A 79 g toy quadcopter stands on two of these, one along each side, so we need 200,000 a year. Take as datum the level of the sockets in the belly that hold it, 18.5 mm out from the craft's centreline.

There are two sockets, 67 mm apart fore and aft. Each is an oblong hole 5.3 x 2.9 mm, long side across the craft, 6.9 mm deep, with a shallow groove 5 mm in and a mouth that flares by 0.3 mm on every side over its first 0.3 mm. The battery door hangs 8 mm below the datum and must stay at least 20 mm off the ground. For a steady stance, the ground contacts should be at least 80 mm apart across the craft and 70 mm along it.

A hard landing puts 8 N on one side, shared by its front and rear contacts. The user must be able to pull a broken one out and push in a new one. It lands on wet grass and paving.

The worst case is 8 N on one side, or 4 N at each end. Polypropylene takes that in bending and gives on a rough landing, and a mould forms runner, legs and plugs in one shot.

The runner is 100 mm long and bowed, with a small raised foot near each end. The feet touch down 30.5 mm outboard of the sockets, which makes the stance 98 mm wide. They lie 31 mm below the sockets, which holds the battery door 23 mm up.

Each leg thickens toward its socket, where the moment peaks at 4 x 30.5 = 122 N mm. The tenon there is 5.4 x 3 mm with its long side in the plane of bending, and sees 122 / 10.5 = 12 MPa. Turned a quarter round it would be much weaker. A flared root avoids a sharp corner. The tenon is 0.08 mm tight in its hole, and a low bead clicks into the groove, so it holds without a screw and still pulls out.

The part in CadQuery (millimetres):

```python
"""Skid. Its feet stand on z = 0; the brief's datum, the level of the sockets, is z = 31. x points outboard from the sockets."""

from math import asin, cos, radians, sin, tan
import cadquery as cq

SOCKET_Y = 33.5
SOCKET_Z = 31
RUNNER_MID, RUNNER_TIP, RUNNER_HALF, RUNNER_W, RUNNER_H = 20.5, 34, 48, 3.9, 3.2
FOOT_Y, FOOT_L, FOOT_W, FOOT_H = 42, 6, 2.4, 0.7
LEG = [(1.9, 26.4, 3.7, 3.2), (12, 19.4, 4.2, 3.8), (20, 12.7, 5.4, 4.4), (26, 6.7, 6.8, 4.9), (SOCKET_Z, 0.4, 8, 5.3)]  # height, middle, length, width
TENON_L, TENON_W, TENON_H, TENON_BEAD, TENON_ROOT = 5.4, 3, 6.5, 0.1, 0.3  # long in the plane in which a landing bends the leg

BOW_RISE = RUNNER_TIP - RUNNER_MID
BOW_R = (RUNNER_HALF**2 + BOW_RISE**2) / (2 * BOW_RISE)
BOW_ANGLE = asin(RUNNER_HALF / BOW_R)  # from the middle of the bow to its tip


def oblong(rows):
    """A solid with slot-shaped sections along z: rows of height and how far the section stands out of a tenon's."""
    sections = [
        cq.Sketch().slot(TENON_L - TENON_W, TENON_W + 2 * grow).moved(cq.Location(cq.Vector(0, 0, z)))
        for z, grow in rows
    ]
    return cq.Workplane("XY").placeSketch(*sections).loft(ruled=True)


def tenon(grow, height, tip):
    """A skid's tenon standing on z = 0: drafted, with a flared root, a retaining bead and a nose that narrows by tip."""
    bead = TENON_H - 1.5
    rows = [(0, TENON_ROOT), (TENON_ROOT, 0), (bead - 0.3, 0), (bead, TENON_BEAD), (bead + 0.5, 0), (height, -tip)]
    return oblong([(z, grow + out - z * tan(radians(0.6))) for z, out in rows])


def bow_slot(z, middle, half, width):
    """A round-ended slot along the bow at height z, its end centres at the angles middle - half and middle + half."""

    def point(out, angle, along=0):
        r = BOW_R + out
        return (
            RUNNER_MID + BOW_R - r * cos(angle) + along * sin(angle),
            r * sin(angle) + along * cos(angle),
        )

    start, end, w = middle - half, middle + half, width / 2
    return (
        cq.Workplane("XY", origin=(0, 0, z))
        .moveTo(*point(w, start))
        .threePointArc(point(w, middle), point(w, end))
        .threePointArc(point(0, end, w), point(-w, end))
        .threePointArc(point(-w, middle), point(-w, start))
        .threePointArc(point(0, start, -w), point(w, start))
        .close()
    )


def leg_section(length, width):
    """The outline of a leg's section: a rectangle with rounded corners."""
    section = cq.Sketch().rect(length, width).vertices().fillet(0.36 * width)
    return section.reset().faces().val().outerWire()


skid = bow_slot(FOOT_H, 0, BOW_ANGLE, RUNNER_W).extrude(RUNNER_H).faces("|Z").edges().fillet(1.1)

for side in (-1, 1):
    middle, half = side * FOOT_Y / RUNNER_HALF / 1.02 * BOW_ANGLE, (FOOT_L - FOOT_W) / 2 / BOW_R
    skid = skid.union(bow_slot(0, middle, half, FOOT_W).extrude(FOOT_H + 1))

for side in (-1, 1):
    sections = [
        leg_section(length, width).moved(cq.Location(cq.Vector(x, side * SOCKET_Y, z)))
        for z, x, length, width in LEG
    ]
    skid = skid.union(cq.Workplane(obj=cq.Solid.makeLoft(sections)))

for side in (-1, 1):
    skid = skid.union(tenon(0, TENON_H, 0.35).translate((0, side * SOCKET_Y, SOCKET_Z)))

result = skid
```
